Hot air leaving the top of a flat-lying radiator, 0.62 m³/s at some 70 °C, must go out through slots in the hood above and not leak back under it, so a wall is wanted at the radiator's rear end and another at its front. Each end face is 500 mm wide and has two M6 threads, 16 mm deep, 228 mm either side of the middle: 19 mm below the core's top at the rear and 38 mm below at the front. Measured up from those threads, the hood's inside stands at least 86 mm high in the middle, 51 mm at 220 mm out and 20 mm at 250 mm out, at both ends, and it shakes by a few millimetres; 600 walls a year.

The hood falls toward the front, but so do the threads, and measured from them its inside is nearly the same at both ends. One shape therefore serves both places.

The air pressure under the roof is only about 100 Pa, a few newtons on the whole wall, so 2 mm sheet is stiff enough and flat. S235, cut by laser and painted, stands the heat and needs no tool.

The top edge follows the hood at a small distance: an arc that rises from 46 mm at 220 mm out to 82 mm in the middle, then a straight slope down to 12 mm at the 250 mm edge. That leaves 4 mm or more for the hood's shaking. A closer edge would rub through the plastic. Some air leaks back through this gap, and the cooling has to allow for it. The wall reaches 10 mm below its two 6.6 mm screw holes to lap the radiator, and its lower corners are rounded by 4 mm.

CAD program (OpenSCAD, mm):

```openscad
// Air duct.
// One wall behind the core and one ahead of it lead the hot air to the roof's slots.

$fn = 96;

CLEAR_M6 = 6.6;
CORE = [440, 280, 50];
CORE_TANK = 30;
RADIATOR_HALF = CORE[0] / 2 + CORE_TANK;
DUCT_WALL = 2;
DUCT_ARCH = [12, 46, 82];  // side, shoulder, crest
DUCT_SCREW_X = 228;
DUCT_BOTTOM = -10;
DUCT_CORNER = 4;
ARCH_STEPS = 96;
eps = 0.1;

DUCT_HOLES = [[-DUCT_SCREW_X, 0], [DUCT_SCREW_X, 0]];

// Points of an arc from (half, shoulder) over (0, crest) to (-half, shoulder).
function arch(half, shoulder, crest) =
    let (
        rise = crest - shoulder,
        r = (half * half + rise * rise) / (2 * rise),
        sweep = asin(half / r)
    )
    [for (i = [0 : ARCH_STEPS])
        let (a = sweep * (1 - 2 * i / ARCH_STEPS))
        [r * sin(a), crest - r + r * cos(a)]];

module duct_profile() {
    side = DUCT_ARCH[0];
    hull() {
        polygon(concat(
            arch(CORE[0] / 2, DUCT_ARCH[1], DUCT_ARCH[2]),
            [[-RADIATOR_HALF, side], [RADIATOR_HALF, side]]
        ));
        for (x = [-1, 1])
            translate([x * (RADIATOR_HALF - DUCT_CORNER), DUCT_BOTTOM + DUCT_CORNER])
                circle(r = DUCT_CORNER);
    }
}

module air_duct() {
    difference() {
        linear_extrude(DUCT_WALL)
            duct_profile();
        for (p = DUCT_HOLES)
            translate([p[0], p[1], -eps])
                cylinder(d = CLEAR_M6, h = DUCT_WALL + 2 * eps);
    }
}

air_duct();
```
